Where the 30 mm stainless rod of an electric actuator leaves its front cap, a bush must guide it over 300 mm strokes at 59 mm/s and 20% duty. Measured forward from the end of the tube behind the cap, the cap offers a counterbore 39.3 mm across and 1.5 mm deep, then a 36 mm bore in which the rod seal starts at 11.3 mm; the tube's inner ceiling lies 18.3 mm above the rod's axis. The load on the rod is axial, but the actuator weighs 7.3 kg. When it lies level between its end pins with the rod run out, the front pin pushes up on the rod with about 20 N, 337 mm ahead of the bush, and the guide at the rod's rear end bears only 47 mm behind the bush's front end. Less what the rod's own weight takes off, the bush sees about 120 N, at -40 to +85 °C, and 20,000 bushes are needed a year.

Acetal slides well on stainless steel and is strong enough: 120 N on 30 by 10.8 mm is 0.37 MPa, and at 59 mm/s that makes 0.022 MPa m/s, where dry acetal bears about 0.1.

I turn the bush from tube rather than mould it. Over its 10.8 mm length, a draft of 0.5 degrees would open the bore by 0.19 mm, which is more than the whole running clearance.

The body is 36.1 mm across for a press fit in the 36 mm bore, with a tapered front end to start it. Pressing closes the bore by about 0.1 mm, so I make it 30.2 mm to leave 30.1 mm round the rod.

A 39 mm flange, 1.5 mm thick, fills the counterbore and stops the bush from creeping toward the seal. Behind it, the tube's end overlaps the flange by 1.2 mm at the top, so the rod cannot drag the bush back. The front end stops 0.5 mm short of the seal.

The model, in FreeCAD:

```python
"""Rod bush."""

import FreeCAD as App
import Part
from FreeCAD import Vector

SEAL_D = 36
ROD_BUSH_LENGTH = 10.8
FLANGE_D = 39
FLANGE = 1.5
ROD_D = 30


def turned(profile):
    """A profile of (diameter, z), revolved."""
    points = [Vector(d / 2, 0, z) for d, z in profile]
    half = Part.Face(Part.makePolygon(points + points[:1]))
    return half.revolve(Vector(0, 0, 0), Vector(0, 0, 1), 360)


BUSH_BORE = ROD_D + 0.2  # the press fit closes it by 0.1
BUSH_PROFILE = [(SEAL_D - 0.5, ROD_BUSH_LENGTH), (SEAL_D + 0.1, ROD_BUSH_LENGTH - 1), (SEAL_D + 0.1, FLANGE), (FLANGE_D, FLANGE), (FLANGE_D, 0)]

result = turned([(BUSH_BORE, ROD_BUSH_LENGTH), *BUSH_PROFILE, (BUSH_BORE, 0)])
Part.show(result)
```
